The outer vessel of a solvent condenser, under full vacuum. Datum: the outlet ball's centre, on the vertical axis.

- Outlet: 35/20 ball joint, 34.9 mm ball, 20 mm bore.
- A cold finger hangs from a joint 368 mm up, by a 132 mm flange on a 112 x 4 O-ring. Clamp jaws wedge on 20 degree slopes. It is 82 mm thick down to 251 mm, then 66 mm, with its tip at 92 mm.
- Vapour comes from a seal face centred 105.5 mm to the right and 48 mm up, its axis rising 30 degrees toward the vessel. The nut there takes a flange 62 mm across and 7 mm thick, and presses on its back through a 6 mm thick spring ring that fits round 54 mm.
- A support band fits 100 mm diameter at 201 mm.
- Two taps, with plugs 18.8 mm at the mouth, 1:10, 36 mm long, each with a 4.5 mm side hole 20 mm in from the mouth. One joins the vessel to pump or air through GL14 necks; the other feeds a 4 mm tube down the vapour inlet.

Solvents, washing at 121 C. 1,500 a year.

Solvent, vacuum and hot washing point to borosilicate glass, worked on the lathe with arms sealed on, then annealed. Ball, flange faces, O-ring groove and tap barrels are ground.

The body is 100 mm outside with a 3 mm wall and a round bottom. Vacuum presses it with 0.1 x 50 / 3 = 1.7 MPa. It leaves 6 mm round the finger's thick part and 14 mm round the thinner part below it. The top flares to 103 mm inside before the flange.

The vapour arm, 54 mm outside, joins low, about 80 mm up. The vacuum tap joins at 292 mm, so vapour must pass the finger to reach the pump. Its two necks face each other, so one plug can choose between them. The feed tap's barrel is parallel to the arm, 21.5 mm below its axis, so its tube needs only gentle bends. A straight run to the arm's middle would meet the finger's tip, so the tube is led past it, 16 mm to one side, where drops from the tip also miss it.

The groove is 3 mm deep. With 0.2 mm between the flanges, the 4 mm ring is squeezed by 20%.

The model, in build123d:

```python
"""Condenser jacket. The outlet ball's centre, the brief's datum, is at x = y = 0, z = 361."""

import math
from build123d import *

SIDES = (-1, 1)
TILT = 30
AXIS_Y = -110
HEAD = Pos(-29, AXIS_Y, 396) * Rot(0, 90 + TILT, 0)
SEAL_Z = -23
SEAL_T = 3
BALL_R = 17.45
BALL_Z = 361
JACKET = Pos(-157, AXIS_Y, 0)
JACKET_R = 50
JACKET_BOWL = 445
JOINT_Z = 729
RIM_R = 66
RIM_T = 6
RIM_ANGLE = 20
TAP_D, TAP_L, TAP_PORT = 18.8, 38, 20  # NS 19, taper 1:10
TAP = JACKET * Pos(-114, 0, 653) * Rot(0, -90, 0)  # z = 0 at the barrel's mouth, x up
FEED = HEAD * Pos(21.5, 0, -234) * Rot(180, 0, 0)
GL_D = 14
GL_Z = 33
GL_END = 45


def polar(r, angle):
    return r * math.cos(math.radians(angle)), r * math.sin(math.radians(angle))


def corners(points):
    """(x, y), (x, y, radius) for a rounded corner, (x, y, xm, ym) for an arc to here: as a chain of (end, arc's middle or None)."""
    chain = []
    for k, p in enumerate(points):
        here = Vector(*p[:2])
        if len(p) == 3:
            a, b = [(Vector(*q[:2]) - here).normalized() for q in (points[k - 1], points[(k + 1) % len(points)])]
            half = math.acos(a.dot(b)) / 2
            reach = p[2] / math.tan(half)
            chain += [(here + a * reach, None), (here + b * reach, here + (a + b).normalized() * (p[2] / math.sin(half) - p[2]))]
        else:
            chain.append((here, Vector(*p[2:]) if len(p) == 4 else None))
    return chain


def outline(points, plane=Plane.XY):
    chain = corners(points)
    edges = [Edge.make_line(a, b) if mid is None else Edge.make_three_point_arc(a, mid, b)
             for (a, _), (b, mid) in zip(chain[-1:] + chain, chain) if (a - b).length > 1e-6]
    face = Face(Wire(edges))
    return plane * (face if face.normal_at().Z > 0 else -face)


def half_section(points):
    """Half a section, (radius, z), ready to revolve."""
    return outline(points, Plane.XZ)


def ring(d, bore, z0, z1):
    return half_section([(bore / 2, z0), (d / 2, z0), (d / 2, z1), (bore / 2, z1)])


def bores(holes):
    """What these holes take away; threads at their major diameter."""
    cuts = []
    for h in holes:
        mouth = Plane(h["at"], z_dir=h["along"])
        for d, depth in (h.get("ream", h["d"]), h["depth"]), (h.get("tap"), h.get("tap_depth")):
            if d:
                cuts.append(Solid.make_cylinder(d / 2, depth + 0.5, mouth.offset(-0.5)))
        if sink := h.get("countersink"):
            cuts.append(Solid.make_cone(sink / 2 + 0.5, 0, sink / 2 + 0.5, mouth.offset(-0.5)))
    return cuts


ARM_R = 27
ARM_FLANGE = (31, 7)


def arc(r, z, a, b):
    """The arc from a to b degrees above the equator of a ball at height z."""
    (x, y), (xm, ym) = polar(r, b), polar(r, (a + b) / 2)
    return x, z + y, xm, z + ym


def ball(r, z, a):
    return arc(r, z, a, a)[:2]


def closed(profile):
    return half_section([(0, profile[0][1]), *profile, (0, profile[-1][1])])


def blown(tubes, holes=()):
    with BuildPart() as glass:
        for place, outside, _ in tubes:
            revolve(place * closed(outside), Axis(place))
        for place, _, room in tubes:
            if room:
                revolve(place * closed(room), Axis(place), mode=Mode.SUBTRACT)
        if holes:
            add(bores(holes), mode=Mode.SUBTRACT)
    return glass.part


def taper(d, length, z, way, stock=0):
    return [(d / 2 + stock, z), ((d - length / 10) / 2 + stock, z + way * length)]


def rim_back(r, way):
    """A point on the sloping back of a flange; way is 1 for the upper one."""
    return r, JOINT_Z + way * (RIM_T + (RIM_R - r) * math.tan(math.radians(RIM_ANGLE)))


def barrel(place, length, stock):
    outside = [(11.5, -length), (11.5, -5), (13, -4, 1), (13, 0, 1), (8, 0)]
    return place, outside, [(9, -length - 1), (9, -TAP_L - 3), *taper(TAP_D, TAP_L, 0, -1, -stock)[::-1], (TAP_D / 2 - stock, 1)]


def port(tap, way):
    return tap * Pos(0, 0, -TAP_PORT) * Rot(0, way * 90, 0)


def jacket(stock=0):
    r, z, top, own = JACKET_R, JACKET_BOWL, JOINT_Z - 0.1 + stock, JACKET.inverse()
    outside = [ball(BALL_R + stock, BALL_Z, -50), arc(BALL_R + stock, BALL_Z, -50, 42), (13, z - r + 0.7, 4), ball(r, z, -69), arc(r, z, -69, 0), (r, 672, 30), (55, 690, 30),
               (*rim_back(55, -1), 3), (*rim_back(RIM_R, -1), 1), (RIM_R, top, 1), (r, top)]
    room = [(10, BALL_Z - 15), (10, z - r + 3.3, 6), ball(r - 3, z, -69), arc(r - 3, z, -69, 0), (r - 3, 672, 30), (51.5, 690, 30), (51.5, top + 1)]
    face, back = SEAL_Z - SEAL_T, SEAL_Z - SEAL_T - ARM_FLANGE[1]
    arm = own * HEAD, [(ARM_R, -125), (ARM_R, back), (ARM_FLANGE[0], back), (ARM_FLANGE[0], face + stock)], [(ARM_R - 3, -126), (ARM_R - 3, face + 1)]
    neck = [(5.5, 9), (5.5, GL_Z - 2), (GL_D / 2, GL_Z), (GL_D / 2, GL_END)], [(3, 6), (3, GL_END + 1)]
    nipple = [(4.5, 9), (4.5, 40), (3.8, 41), (4.5, 43), (3.6, 50)], [(2.2, 6), (2.2, 51)]
    return [(Pos(), outside, room), arm, barrel(own * TAP, 72, stock), barrel(own * FEED, 54, stock),
            *[(port(own * TAP, way), *neck) for way in SIDES], (port(own * FEED, 1), *nipple)]


RIM_GROOVE = (56, 61, 3)

with BuildPart() as glass:
    add(blown(jacket()))
    revolve(ring(2 * RIM_GROOVE[1], 2 * RIM_GROOVE[0], JOINT_Z - 0.1 - RIM_GROOVE[2], JOINT_Z), mode=Mode.SUBTRACT)

result = glass.part
```
